- Bottom of a small vacuum chamber (0.1 mbar), standing on a 1.5 mm sheet deck.
- Datum: chamber axis, deck top at z 0.
- Deck: 4.5 mm holes on a 124 mm circle, on the x and y axes, for M4 screws from below.
- Chamber wall: 142 mm bore, 150 mm outside.
- Four M14 feedthroughs at (±36, 0), (±28, 38), each with a seal ring 15 x 2 mm under its 26 mm head.
- Five tubes, 6.35 x 0.9 mm, at (±22, -52), (±55, 22), (55, -22).
- Thermal cut-out below the centre, M4 stud 5.5 mm long. Crucible, 16 mm, at (-58.5, 0). Heat shield: M3 screws reaching 7 mm down at (±6, 28).
- The joined chamber is held by this part while its top seat is machined.
- Pressure from below: 0.101 MPa, 1.6 kN in all.
- Ethanol, argon, soot; up to 100 °C; wiped clean. 30 a year.

Leaks decide this part more than strength does. At 12 mm a plain plate would see only about 4 MPa (1.24 x 0.101 x (71 / 12)²). The thickness is there so that every tapped hole can be blind: the M4 holes are 9.5 mm deep with their points, which leaves 2.5 mm, or 1.5 mm where the crucible's recess lies above one.

It is 304 plate, turned on both sides, then milled and drilled; 304 stands ethanol and welds well.

- **Spigot, 141.9 mm:** centres the wall, which is welded to it from inside, so the gap behind the weld opens to air and not to the vacuum.
- **Rim, 170 x 4 mm:** stands 10 mm outside the wall and gives the chuck its grip.
- **Weld lips:** a groove round each tube hole leaves a lip 1 mm thick, close to the tube's 0.9 mm, so both melt together.
- **Ring seats, 19.2 x 1.5 mm:** squeeze the 2 mm cord by a quarter.
- **Crucible recess, 16.5 x 1 mm:** keeps it in place.

CAD program (CadQuery, mm):

```python
"""Chamber floor. A disc with a spigot that centres the collar. Each stub is welded to a lip as thin as its own wall;
every tapped hole is blind."""

import cadquery as cq

EDGE = 0.3
LEAD_IN = 0.5
DISC_D, DISC_T, DISC_RIM_R = 170, 4, 1
FLOOR_T = 12
COLLAR_D, COLLAR_WALL = 150, 4
COLLAR_BORE = COLLAR_D - 2 * COLLAR_WALL
SPIGOT_D = COLLAR_BORE - 0.1
BOLT_CIRCLE, BOLT_THREAD, BOLT_DRILL = 124, 7, 8.5
BOLTS = [(BOLT_CIRCLE / 2 * x, BOLT_CIRCLE / 2 * y) for x, y in ((-1, 0), (0, -1), (1, 0), (0, 1))]  # under the deck, the screw at -x also holds a lug that earths the chamber
BLIND_HOLES = [*BOLTS, (0, 0)]
FLOOR_PORTS = {"pump": (-22, -52), "gas": (22, -52), "gauge": (-55, 22), "vent": (55, -22), "switch": (55, 22)}
WELD_LIP_D, WELD_GROOVE_D, WELD_GROOVE_DEPTH = 8.4, 13.4, 1.5
TUBE_SOCKET = 6.4
HEATER_POST_X, SPARE_POST_X, SPARE_POST_Y = 36, 28, 38
FEEDS = [(-HEATER_POST_X, 0), (HEATER_POST_X, 0), (-SPARE_POST_X, SPARE_POST_Y), (SPARE_POST_X, SPARE_POST_Y)]
FEED_HOLE = 14.2
FACE_SEAT_D = 19.2
FACE_SEAT_DEPTH = 1.5
SHIELD_SCREWS, SHIELD_THREAD, SHIELD_DRILL = [(-6, 28), (6, 28)], 8, 9
CRUCIBLE_AT = (-58.5, 0)
CRUCIBLE_D = 16
CRUCIBLE_SEAT = 1
CRUCIBLE_SEAT_D = CRUCIBLE_D + 0.5
DRILL_POINT = 0.3  # height of a 118 degree point, in diameters


def drilled(d, depth, tap, tap_depth):
    """What a drill takes out, point included, and a tap after it."""
    return (
        cq.Workplane("XZ")
        .polyline([
            (0, 0), (tap / 2, 0), (tap / 2, tap_depth), (d / 2, tap_depth),
            (d / 2, depth), (0, depth + DRILL_POINT * d),
        ])
        .close()
        .revolve(360, (0, 0), (0, 1))
    )


disc = (
    cq.Workplane("XY")
    .circle(DISC_D / 2)
    .extrude(DISC_T)
    .faces("<Z").edges().chamfer(EDGE)
    .faces(">Z").edges().fillet(DISC_RIM_R)
)
spigot = (
    cq.Workplane("XY")
    .circle(SPIGOT_D / 2)
    .extrude(FLOOR_T)
    .faces(">Z").edges().chamfer(LEAD_IN)
)

floor = (
    disc.union(spigot)
    .copyWorkplane(cq.Workplane("XY", origin=(0, 0, FLOOR_T)))
    .pushPoints(FEEDS)
    .cboreHole(FEED_HOLE, FACE_SEAT_D, FACE_SEAT_DEPTH)
    .pushPoints(list(FLOOR_PORTS.values()))
    .hole(TUBE_SOCKET)
    .pushPoints(list(FLOOR_PORTS.values()))
    .circle(WELD_GROOVE_D / 2)
    .circle(WELD_LIP_D / 2)
    .cutBlind(-WELD_GROOVE_DEPTH)
    .pushPoints([CRUCIBLE_AT])
    .circle(CRUCIBLE_SEAT_D / 2)
    .cutBlind(-CRUCIBLE_SEAT)
)

bolt_hole = drilled(3.3, BOLT_DRILL, 4, BOLT_THREAD)
for x, y in BLIND_HOLES:
    floor = floor.cut(bolt_hole.translate((x, y, 0)))

shield_hole = drilled(2.5, SHIELD_DRILL, 3, SHIELD_THREAD).rotate((0, 0, 0), (1, 0, 0), 180)
for x, y in SHIELD_SCREWS:
    floor = floor.cut(shield_hole.translate((x, y, FLOOR_T)))

result = floor
```
